- A pod under the nose of a toy quadcopter. It holds a video board and carries a camera head that tilts. Datum: x forward from mid-body, ground at z = 0.
- Belly above: flat at z = 13 as far as x = 42, then rising on a 42 mm radius to a slope of 20°. 1.4 mm screws come down through it at (33.5, ±13.6) and (53.5, ±13.8), reaching z = 9.2 and 10.6.
- Video board: x = 31.5 to 53.2, 21 wide, underside z = 10.2, screw holes at (34, -7.8) and (51, 8.4), 1 W of heat.
- Under the board, a lens looks down at (38.3, 0), and a 6.4 mm receiver dome at (47, 0) reaches down to z = 1.8.
- Camera head: 18 wide, on 3.2 mm trunnions at x = 60.3, z = 11.3. Over each trunnion a tongue 2.7 mm wide hangs from the belly, at 10.1 to 11.4 mm from the centre line, and ends at z = 13. Rubber rings 1 mm thick sit beside the head and should be lightly squeezed. A flat cable 5 mm wide leaves its back.
- Lands on hard floors; 150,000 a year.

Everything here goes in from above before the pod meets the belly, so an open ABS tray is enough. It is moulded with 1.1 mm walls, and its rim follows the belly's curve.

The trunnions lie in cradles 3.4 mm wide, open at the top with sides leaning 3°, so the mould needs no slides and the head simply drops in. Once the pod is screwed on, the belly's tongues reach into the cradles and end 0.1 mm above the trunnions, so the head can't lift out. The cheeks stand 9.8 mm from the centre line, which leaves 0.8 mm beside the head for each 1 mm ring. That squeeze gives the tilt its friction. A slot behind the head passes the cable.

Four bosses take the belly's screws. Posts hold the board at z = 10.2, two of them cored for its screws. The floor has a 2.2 mm hole for the lens, a 6.5 mm one for the dome, and eighteen 1.3 mm vents for the board's heat. Two skids reach down to z = 0.4, lower than the dome, so on a level floor they touch before it does.

The part in build123d (millimetres):

```python
"""Camera housing."""

import math
from functools import cache
from build123d import *

WALL = 1.0
DRAFT = 1.0
SHUT_OFF = 3.0  # draft of a window's edge, where a mould's halves shut on each other
SLIP = 0.2
BELLY, CHIN_X, CHIN_R, CHIN_ANGLE = 13, 42, 42, 20
SMALL = dict(clear=1.6, pilot=1.0, head=3.0, boss=3.1)
HOUSING_FLOOR, HOUSING_X, HOUSING_HALF = 5.3, (23.4, 30.3, 64), (19.4, 15.5)
HOUSING_SCREWS = [(33.5, 13.6, 15.2), (53.5, 13.8, 16.6)]  # x, y, seat
TILT_X = 60.3
TILT_Z = 11.3
HEAD_R = 5.2
TRUNNION_D = 3.2
CHEEK_Y = 9.8
DOWN_LENS_X, RECEIVER_X, HOUSING_GROOVES = 38.3, 47, (5, 7.7, 9.7, 12.4)
HOUSING_VENTS = {11.05: (38.5, 42, 45.7, 49.5), 6.35: (38.5, 45.7, 49.2), 3.9: (34.6, 42)}  # y: x of each hole
VIDEO_Z = 10.2
VIDEO_SCREWS = [(34, -7.8), (51, 8.4)]


def lean(height, angle=DRAFT):
    return abs(height) * math.tan(math.radians(angle))


def peg(x, y, root, tip, d, draft=0.6, lead=0.0, mouth=0.0):
    """A round post or core pin, d across at its tip and drafted toward its root; lead chamfers a post's tip, mouth a hole's entry."""
    r, wide, way = d / 2, d / 2 + lean(tip - root, draft), math.copysign(1, tip - root)
    start = [(wide + mouth, root), (wide, root + way * mouth)] if mouth else [(wide, root)]
    end = [(r, tip - way * lead), (r - lead, tip)] if lead else [(r, tip)]
    with BuildPart() as part:
        with BuildSketch(Plane.XZ):
            Polygon((0, root), *start, *end, (0, tip), align=None)
        revolve(axis=Axis.Z)
    return part.part.moved(Pos(x, y, 0))


def pilot(x, y, entry, floor, screw):
    """The cored hole that a thread-forming screw goes into."""
    return peg(x, y, entry, floor, screw["pilot"], mouth=0.2)


def block(x0, x1, y0, y1, root, tip, angle=DRAFT):
    """A rib or pocket with these sides at its tip, drafted toward its root."""
    with BuildPart() as part:
        with Locations(((x0 + x1) / 2, (y0 + y1) / 2, (root + tip) / 2)):
            Box(abs(x1 - x0), abs(y1 - y0), abs(tip - root))
        if angle:
            draft(part.faces().filter_by(Axis.Z, reverse=True), Plane.XY.offset(tip), math.copysign(angle, tip - root))
    return part.part


def both_sides(shapes):
    return [*shapes, *(shape.mirror(Plane.XZ) for shape in shapes)]


@cache
def under_belly(lift=0.0):
    """All that lies under the belly and its rising chin."""
    a, r = math.radians(CHIN_ANGLE), CHIN_R - lift
    start, end = Vector(CHIN_X, BELLY + lift), Vector(CHIN_X + r * math.sin(a), BELLY + CHIN_R - r * math.cos(a))
    far = end + Vector(math.cos(a), math.sin(a)) * 40
    with BuildPart() as part:
        with BuildSketch(Plane.XZ):
            with BuildLine():
                RadiusArc(start, end, -r)
                Polyline(end, far, (far.X, -40), (-90, -40), (-90, start.Y), start)
            make_face()
        extrude(amount=60, both=True)
    return part.part


@cache
def housing_hull(wall=0.0):
    (rim, heel, front), (wide, narrow), floor = HOUSING_X, HOUSING_HALF, HOUSING_FLOOR + wall
    run, flare = (heel - rim) / (BELLY - 0.7 - HOUSING_FLOOR), (wide - narrow) / (BELLY - HOUSING_FLOOR)
    with BuildPart() as part:
        with BuildSketch(Plane.XZ) as side:
            back = rim + wall * math.hypot(1, run)
            Polygon((back + run * (BELLY - 0.7 - floor), floor), (front - wall - 0.3, floor), (front - wall + 0.2, 26), (back - 0.3, 26), (back, BELLY - 0.7), align=None)
            fillet(side.vertices().group_by(Axis.Y)[0].sort_by(Axis.X)[-1], 7 - wall)
        extrude(amount=25, both=True)
        with BuildSketch(Plane.YZ):
            y = wide - wall * math.hypot(1, flare)
            half = [(y - flare * (BELLY - 4), 4), (y, BELLY), (y + 0.4, 27)]
            Polygon(*half, *((-v, z) for v, z in half[::-1]), align=None)
        extrude(amount=70, mode=Mode.INTERSECT)
        with BuildSketch(Plane.XY.offset(4)):
            Polygon((10, -28.6 + wall), (68, -15.2 + wall), (68, 15.2 - wall), (10, 28.6 - wall), align=None)
        extrude(amount=24, taper=-1.5, mode=Mode.INTERSECT)
        add(block(TILT_X - HEAD_R - 0.3 - wall, 70, -CHEEK_Y + 0.2 - wall, CHEEK_Y - 0.2 + wall, 4, 27, 0.6), mode=Mode.SUBTRACT)
    return part.part


@cache
def housing_slots():
    """Cradles for the head's trunnions, and the flat cable's slot."""
    r = (TRUNNION_D + SLIP) / 2
    mouth = r + lean(22 - TILT_Z, SHUT_OFF)
    with BuildPart() as part:
        with BuildSketch(Plane.XZ):
            with BuildLine():
                ThreePointArc((TILT_X - r, TILT_Z), (TILT_X, TILT_Z - r), (TILT_X + r, TILT_Z))
                Polyline((TILT_X + r, TILT_Z), (TILT_X + mouth, 22), (TILT_X - mouth, 22), (TILT_X - r, TILT_Z))
            make_face()
        extrude(amount=CHEEK_Y + 2, both=True)
    return [part.part, block(53, 56, -3.5, 3.5, 22, TILT_Z - 0.6, SHUT_OFF)]


@cache
def make_camera_housing():
    floor = HOUSING_FLOOR
    with BuildPart() as room:
        add(housing_hull(WALL + 0.1))
        add(both_sides([peg(x, y, floor, 20, SMALL["boss"] + 0.1) for x, y, seat in HOUSING_SCREWS]), mode=Mode.SUBTRACT)
        add([peg(x, s * y, floor, VIDEO_Z, SMALL["boss"] if s > 0 else 1.8) for x, y in VIDEO_SCREWS for s in (1, -1)], mode=Mode.SUBTRACT)
    with BuildPart() as part:
        add(housing_hull())
        add(room.part, mode=Mode.SUBTRACT)
        add(under_belly(), mode=Mode.INTERSECT)
        add(housing_slots(), mode=Mode.SUBTRACT)
        with BuildSketch(Plane.XY.offset(floor)):  # grooves, and the ring round the downward lens
            with Locations([(42.5, s * y) for y in HOUSING_GROOVES for s in (1, -1)]):
                Rectangle(20, 0.5)
            with Locations((52.5, 0)):
                Rectangle(0.5, 27)
            with Locations((DOWN_LENS_X, 0)):
                Circle(3.6)
                Circle(2.9, mode=Mode.SUBTRACT)
        extrude(amount=0.2, mode=Mode.SUBTRACT)
        add(both_sides([block(32.2, 35, 12.7, 14.3, floor + 0.4, 0.4, 9)]))  # two skids
        with BuildSketch(Plane.XY.offset(floor)):
            with Locations([(x, s * y) for y, row in HOUSING_VENTS.items() for x in row for s in (1, -1)]):
                Circle(0.65)
            with Locations((DOWN_LENS_X, 0)):
                Circle(1.1)
            with Locations((RECEIVER_X, 0)):
                Circle(3.25)
        extrude(amount=WALL + 0.2, mode=Mode.SUBTRACT)
        add(both_sides([peg(x, y, 20, seat - 6.6, SMALL["pilot"]) for x, y, seat in HOUSING_SCREWS]), mode=Mode.SUBTRACT)
        add([pilot(x, y, VIDEO_Z, floor + 1.1, SMALL) for x, y in VIDEO_SCREWS], mode=Mode.SUBTRACT)
    return part.part


result = make_camera_housing()
```
